This part carries one motor at the end of a toy quadcopter's arm. Datum: rotor axis, underside of the arm's 4 mm middle layer, x outward.

- Arm: plates above and below that layer, ending at x = -6.1; studs (4.85 x 3 mm) and sockets at x = -10 and -18.
- Motor: 8.5 mm across, 20 long, rear face at z = -1.8. Its leads leave the rear with a 4.25 x 3.2 mm plug. It must not turn under 2 mN m, and must push out from below when worn.
- Pressing on the propeller puts 40 N down the motor.
- Cap: sits at z = 12.7. Two loops at ±90 degrees, inner faces at radius 5.85, openings 2.8 mm wide, lower bars topping out at z = 9.65.
- Guard foot: rests at z = 11. Two hooks at ±27 degrees, 2 mm wide, outer faces at radius 7.9, catching 1.55 mm below; they need 2 mm radially to enter. A 1.4 mm peg at radius 7.5.

400,000 a year; straight-opening moulds.

I mould tube, tang and shelf as one piece in ABS. The tube is drafted both ways from the shelf, and the parting steps from there down to the tang, so no slide is needed.

The bore starts at 8.6 mm. In its lowest 2 mm, three pointed ribs on an 8.3 mm circle crush 0.1 mm into the fit and stop the motor turning. Above that they continue on 8.55 mm and only keep it upright, so it can still be pushed out.

The floor is 1.7 mm thick and takes the 40 N. The plug measures √(4.25² + 3.2²) = 5.3 mm across its corners, so the floor has a 6 mm hole with a 6.6 mm funnel above it.

The shelf is 1.4 mm thick, which leaves the hooks 0.15 mm of play. It has two slots of 2 x 2.3 mm and a 1.6 mm peg hole. Two barbs 2.4 mm wide reach a radius of 6.15 mm, 0.3 mm past the cap's loops.

The part in CadQuery (millimetres):

```python
"""Motor pod."""

from math import cos, radians, sin, tan
import cadquery as cq

PITCH = 8
PLATE_H = 4
PLAY = 0.2                      # between neighbouring plates
PLATE_W = PITCH - PLAY
WALL = 1                        # least wall
BRICK_WALL = 1.2
DRAFT = 0.5
EDGE = 0.15
SOCKET_D = 4.8                  # circle between ribs and pins
SOCKET_DEPTH = PLATE_H - BRICK_WALL
STUD_ROOM_D, STUD_ROOM_DEPTH = 4.7, 3.1 # recess over each stud place
STUD_D = SOCKET_D + 0.05        # grips on the ribs by 0.05; the tools hold studs and ribs to 0.01
STUD_H = 3
STUD_EDGE = 0.4
STUD_CORE_D = 2.6
STUD_ROOF = 1.2
PIN_D = PITCH - SOCKET_D
PIN_CORE_D = 1.2
GRIP_RIB_W = 1.2
ARM_STUDS = 5
POD_REACH = 42                  # from an arm's first stud to the rotor axis
POD_R = 5.7
POD_BOTTOM, POD_TOP = -3.5, 12.7
POD_FLOOR = -1.8
POD_EDGE = 0.5
POD_DRAFT = 0.7
POD_SEAT_D, POD_SEAT_H, POD_SEAT_RIBS = 8.3, 2, 3       # short crush ribs keep the 8.5 mm motor from turning; the cap traps it
POD_SEAT_CREST, POD_SEAT_FOOT = 0.08, 0.6   # the ribs run to a point, so that they crush by more than the moulding scatters
POD_GUIDE_D = 8.55              # above the seat the ribs run on to the mouth, and keep the motor upright
POD_BORE_D = 8.6
LEAD_HOLE_D, LEAD_FUNNEL_D = 6, 6.6         # passes the motor plug, 5.3 over its flange's corners; the floor round the funnel backs the motor's end cap
TANG_STUDS = 2
TANG_X = (ARM_STUDS - 1.5) * PITCH - POD_REACH
TANG_PAD = 0.13
SHELF_TOP, SHELF_T, SHELF_R, SHELF_ANGLE = 11, 1.4, 9.3, 46
BARB_W, BARB_REACH = 2.4, 6.15
BARB_CATCH, BARB_CREST = 9.8, 11.2          # the barb's land spans the parting at the shelf
LEAD_IN = 0.3
LATCH_PLAY, SLOT_PLAY = 0.15, 0.1           # behind a catch, and beside a hook or peg
HOOK_ANGLE, HOOK_W, HOOK_T, HOOK_FACE = 27, 2, 0.85, 7.9
HOOK_BARB = 0.55
HOOK_SWING = 0.4                # room in the shelf's slot for the back of the hook's nose, which swings inward as the hook snaps in
PEG_D, PEG_R = 1.4, 7.5         # keeps the foot from sliding off its hooks
POD_SLOPE = tan(radians(POD_DRAFT))


def row(count, centre=0):
    return [(centre + (k - (count - 1) / 2) * PITCH, 0) for k in range(count)]


def between(places):
    return [((a[0] + b[0]) / 2, (a[1] + b[1]) / 2) for a, b in zip(places, places[1:])]


def stud():
    return cq.Workplane("XY").circle(STUD_D / 2).extrude(STUD_H).faces(">Z").edges().fillet(STUD_EDGE)


def stud_core():
    """The hollow under a stud, from the underside of the wall that carries it."""
    return (
        cq.Workplane("XY", origin=(0, 0, -BRICK_WALL))
        .circle(STUD_CORE_D / 2)
        .extrude(BRICK_WALL + STUD_H - STUD_ROOF, taper=2 * DRAFT)
    )


def grips(pins, ribs):
    """Hollow pins between the stud places, and ribs (x, y, bearing) on the walls beside them."""
    solids = cq.Workplane("XY").pushPoints(pins).circle(PIN_D / 2).circle(PIN_CORE_D / 2).extrude(SOCKET_DEPTH)
    rib = (
        cq.Workplane("XY")
        .box(WALL, GRIP_RIB_W, SOCKET_DEPTH, centered=(False, True, False))
        .translate((SOCKET_D / 2, 0, 0))
    )
    for x, y, bearing in ribs:
        solids = solids.union(rib.rotate((0, 0, 0), (0, 0, 1), bearing).translate((x, y, 0)))
    return solids


def stud_room():
    return cq.Workplane(obj=cq.Solid.makeCone(STUD_ROOM_D / 2, STUD_ROOM_D / 2 - EDGE, STUD_ROOM_DEPTH - SOCKET_DEPTH))


def row_ribs(places):
    return [(x, y, side) for x, y in places for side in (90, -90)] + [(*places[0], 180), (*places[-1], 0)]


HOOKS = [side * HOOK_ANGLE for side in (-1, 1)]
SLOT_L = HOOK_T + HOOK_BARB + HOOK_SWING + 2 * SLOT_PLAY
POD_THROAT = POD_FLOOR - (LEAD_FUNNEL_D - LEAD_HOLE_D) / 2


def guard_shelf():
    """Shelf for the guard's foot, drafted downwards, with its openings widening to the underside."""
    x, y = SHELF_R * cos(radians(SHELF_ANGLE)), SHELF_R * sin(radians(SHELF_ANGLE))
    outline = (
        cq.Sketch()
        .segment((0, 0), (x, -y))
        .arc((x, -y), (SHELF_R, 0), (x, y))
        .segment((x, y), (0, 0))
        .assemble()
        .vertices(">X")
        .fillet(WALL)
    )
    shelf = (
        cq.Workplane("XY")
        .placeSketch(outline)
        .extrude(SHELF_T, taper=2 * DRAFT)
        .rotate((0, 0, 0), (1, 0, 0), 180)
        .translate((0, 0, SHELF_TOP))
    )
    spread = SHELF_T * tan(radians(2 * DRAFT))
    underside = (0, 0, SHELF_TOP - SHELF_T)
    slot = (
        cq.Workplane("XY", origin=underside)
        .center(HOOK_FACE + SLOT_PLAY - SLOT_L / 2, 0)
        .rect(SLOT_L + 2 * spread, HOOK_W + 2 * LATCH_PLAY + 2 * spread)
        .extrude(SHELF_T, taper=2 * DRAFT)
    )
    for hook in HOOKS:
        shelf = shelf.cut(slot.rotate((0, 0, 0), (0, 0, 1), hook))
    peg_hole = (
        cq.Workplane("XY", origin=underside)
        .center(PEG_R, 0)
        .circle(PEG_D / 2 + SLOT_PLAY + spread)
        .extrude(SHELF_T, taper=2 * DRAFT)
    )
    return shelf.cut(peg_hole)


def crush_rib():
    """A pointed rib on the wall of the bore; above a ramp it runs on as a guide, with a lead-in at the mouth."""
    crest, guide, back, top = POD_SEAT_D / 2, POD_GUIDE_D / 2, POD_SEAT_D / 2 + WALL / 2, POD_FLOOR + POD_SEAT_H
    side = (
        cq.Workplane("XZ")
        .polyline([(crest, POD_FLOOR), (back, POD_FLOOR), (back, POD_TOP - EDGE), (guide, POD_TOP - WALL), (guide, top + WALL / 2), (crest, top)])
        .close()
        .extrude(WALL, both=True)
    )
    point = (
        cq.Workplane("XY", origin=(0, 0, POD_FLOOR))
        .polyline([(crest, POD_SEAT_CREST / 2), (crest, -POD_SEAT_CREST / 2), (back, -POD_SEAT_FOOT / 2), (back, POD_SEAT_FOOT / 2)])
        .close()
        .extrude(POD_TOP - POD_FLOOR)
    )
    return side.intersect(point)


places = row(TANG_STUDS, TANG_X)
tang_end = TANG_X - (TANG_STUDS * PITCH - PLAY) / 2
bore_top = POD_BORE_D / 2 + (POD_TOP - POD_FLOOR) * POD_SLOPE

# tube, drafted both ways from the shelf
part = (
    cq.Workplane("XZ")
    .polyline([(0, POD_BOTTOM), (POD_R - (SHELF_TOP - POD_BOTTOM) * POD_SLOPE, POD_BOTTOM), (POD_R, SHELF_TOP),
               (POD_R - (POD_TOP - SHELF_TOP) * POD_SLOPE, POD_TOP), (0, POD_TOP)])
    .close()
    .revolve(360, (0, 0), (0, 1))
    .faces("<Z")
    .edges()
    .fillet(POD_EDGE)
)

# tang, and the pad that drafts the wall above it
tang = cq.Workplane("XY").center(tang_end / 2, 0).rect(-tang_end, PLATE_W).extrude(PLATE_H, taper=DRAFT)
pad = (
    cq.Workplane(obj=cq.Solid.makeCone(POD_R + TANG_PAD, POD_R + TANG_PAD / 3, SHELF_TOP - PLATE_H))
    .intersect(
        cq.Workplane("XY")
        .box(2 * POD_R, PLATE_W - 2 * EDGE, SHELF_TOP, centered=(False, True, False))
        .translate((-2 * POD_R, 0, 0))
    )
    .translate((0, 0, PLATE_H))
)
socket = (
    cq.Workplane("XY")
    .center(TANG_X, 0)
    .rect(TANG_STUDS * PITCH - PLAY - 2 * BRICK_WALL, PLATE_W - 2 * BRICK_WALL)
    .extrude(SOCKET_DEPTH, taper=DRAFT)
)
part = part.union(tang).union(pad).cut(socket).union(grips(between(places), row_ribs(places)))
for x, y in places:
    part = (
        part.cut(stud_room().translate((x, y, SOCKET_DEPTH)))
        .union(stud().translate((x, y, PLATE_H)))
        .cut(stud_core().translate((x, y, PLATE_H)))
    )

# shelf for the guard's foot, with a slot for each hook and a hole for the peg
part = part.union(guard_shelf())

# barbs for the cap's loops
barb = (
    cq.Workplane("YZ")
    .polyline([(POD_R - WALL, BARB_CATCH), (BARB_REACH, BARB_CATCH), (BARB_REACH, BARB_CREST),
               (POD_R - LEAD_IN, POD_TOP), (POD_R - WALL, POD_TOP)])
    .close()
    .extrude(BARB_W / 2, both=True)
)
part = part.union(barb).union(barb.mirror("XZ"))

# motor bore, and the funnel that leads the plug out through the floor
bore = (
    cq.Workplane("XZ")
    .polyline([(0, POD_BOTTOM), (LEAD_HOLE_D / 2 + LEAD_IN, POD_BOTTOM), (LEAD_HOLE_D / 2, POD_BOTTOM + LEAD_IN), (LEAD_HOLE_D / 2, POD_THROAT),
               (LEAD_FUNNEL_D / 2, POD_FLOOR), (POD_BORE_D / 2, POD_FLOOR), (bore_top, POD_TOP - LEAD_IN), (bore_top + EDGE, POD_TOP), (0, POD_TOP)])
    .close()
    .revolve(360, (0, 0), (0, 1))
)
part = part.cut(bore)
for k in range(POD_SEAT_RIBS):
    part = part.union(crush_rib().rotate((0, 0, 0), (0, 0, 1), k * 360 / POD_SEAT_RIBS))

result = part
```
